This is the tread and scrubbing surface of a pool cleaner's drive roller. It grips wet tiles and liner, and brushes dirt loose in both directions.

- Core: a plastic tube, 60 mm outside, 2.5 mm wall and 320 mm long. It may be drilled where needed.
- Screw heads, 6.7 mm across, stand on the tube 155 mm either side of its middle, two opposite each other at each place. Vent holes of 4.2 mm at the middle, in line with them, must stay open.
- Axle height: 52 mm above the floor.
- Drive: up to 2.3 N m, either way, at 30 rpm.
- The owner must be able to renew it while the roller's ends stay in their bearings.
- Chlorinated water, sun, sand.
- 10,000 a year, two per machine.

A closed sleeve could only come off over the roller's end, so this one is split along its length and wraps round the tube. Six barbed studs along each edge of the seam button into 5 mm holes. Their 6.4 mm barbs catch behind the tube's wall.

The bore is 58.8 mm on a 60 mm tube, so the mat sits stretched by 2%. Holes of 6.4 mm fit round the four screw heads, which key it against the drive torque. The same hole at the middle keeps the vents open.

Sixteen rows of fins reach 104 mm across, which suits the axle height. They taper from 2.4 to 1.6 mm and stand 20 mm high. Slits every 32 mm, staggered from row to row, let each tab bend by itself over joints and steps.

I choose EPDM for chlorine and sun. It is cured round a mandrel between four segments, then peeled off at the seam.

The model, in build123d:

```python
"""Brush sleeve."""

import functools
from build123d import *

BRUSH_L, BRUSH_D = 320, 104
FIN_ROWS, FIN_ROOT, FIN_TIP, TAB, SLIT = 16, 2.4, 1.6, 32, 1.5
SLEEVE_WALL, SLEEVE_STRETCH, SLEEVE_HOLE = 2, 0.02, 6.4
SEAM_TURN, STUDS, STUD_PITCH, STUD_D, STUD_BARB = 270, 6, 56, 5, (6.4, 4)  # the mat's seam, and the barbed studs along each of its edges
TUBE_D = 60
TUBE_WALL = 2.5
BRUSH_SCREW_AT = 155


def turned(*profile):
    """A solid of revolution about z through (r, z) corners."""
    with BuildPart() as body:
        with BuildSketch(Plane.XZ):
            Polygon(*profile, align=None)
        revolve(axis=Axis.Z)
    return body.part


SLEEVE_R, SLEEVE_BORE = TUBE_D / 2 + SLEEVE_WALL, TUBE_D * (1 - SLEEVE_STRETCH)
ROW_TURN, TABS = 360 / FIN_ROWS, BRUSH_L // TAB
BRUSH_HOLES = (-BRUSH_SCREW_AT, 0, BRUSH_SCREW_AT)  # the screws' heads key the mat in the outer ones; air leaves by the middle one
STUD_AT = [(SEAM_TURN + side * ROW_TURN / 2, (k - (STUDS - 1) / 2) * STUD_PITCH) for side in (-1, 1) for k in range(STUDS)]
STUD_PLACES = [Rot(0, 0, turn) * Pos(0, 0, z) * Rot(0, 90, 0) for turn, z in STUD_AT]  # z points outward


def fin_row(slits):
    with BuildPart() as fin:
        with BuildSketch():
            Polygon((SLEEVE_R - 1, -FIN_ROOT / 2), (BRUSH_D / 2, -FIN_TIP / 2), (BRUSH_D / 2, FIN_TIP / 2), (SLEEVE_R - 1, FIN_ROOT / 2), align=None)
        extrude(amount=BRUSH_L / 2, both=True)
        with Locations(*[(SLEEVE_R + 1.5, 0, z - BRUSH_L / 2) for z in slits]):
            Box(BRUSH_D / 2 - SLEEVE_R, 2 * FIN_ROOT, SLIT, align=(Align.MIN, Align.CENTER, Align.CENTER), mode=Mode.SUBTRACT)
    return fin.part


@functools.cache
def make_brush_sleeve():
    """A mat that is wrapped on its tube and buttoned into it, so that it is renewed with the roller in place; moulded curled, not flat"""
    fins = fin_row([(k + 1) * TAB for k in range(TABS - 1)]), fin_row([(k + 0.5) * TAB for k in range(TABS)])  # slits are staggered from row to row
    barb = TUBE_D / 2 - TUBE_WALL - 0.2
    stud = turned((0, barb - STUD_BARB[1]), (STUD_D / 3, barb - STUD_BARB[1]), (STUD_BARB[0] / 2, barb - 0.5), (STUD_BARB[0] / 2, barb), (STUD_D / 2, barb), (STUD_D / 2, TUBE_D / 2), (0, TUBE_D / 2))
    with BuildPart() as mat:
        with BuildSketch():
            Circle(SLEEVE_R)
            Circle(SLEEVE_BORE / 2, mode=Mode.SUBTRACT)
            with PolarLocations(TUBE_D / 2, 1, SEAM_TURN):
                Rectangle(4 * SLEEVE_WALL, SLIT, mode=Mode.SUBTRACT)
        extrude(amount=BRUSH_L / 2, both=True)
        for k, fin in enumerate(fins):
            with PolarLocations(0, FIN_ROWS // 2, (k + 0.5) * ROW_TURN):
                add(fin)
        with Locations(*STUD_PLACES):
            add(stud)
        with Locations(*[(0, 0, z) for z in BRUSH_HOLES]):
            Cylinder(SLEEVE_HOLE / 2, 2 * SLEEVE_R + 1, rotation=(0, 90, 0), mode=Mode.SUBTRACT)
    return mat.part


result = make_brush_sleeve()
```
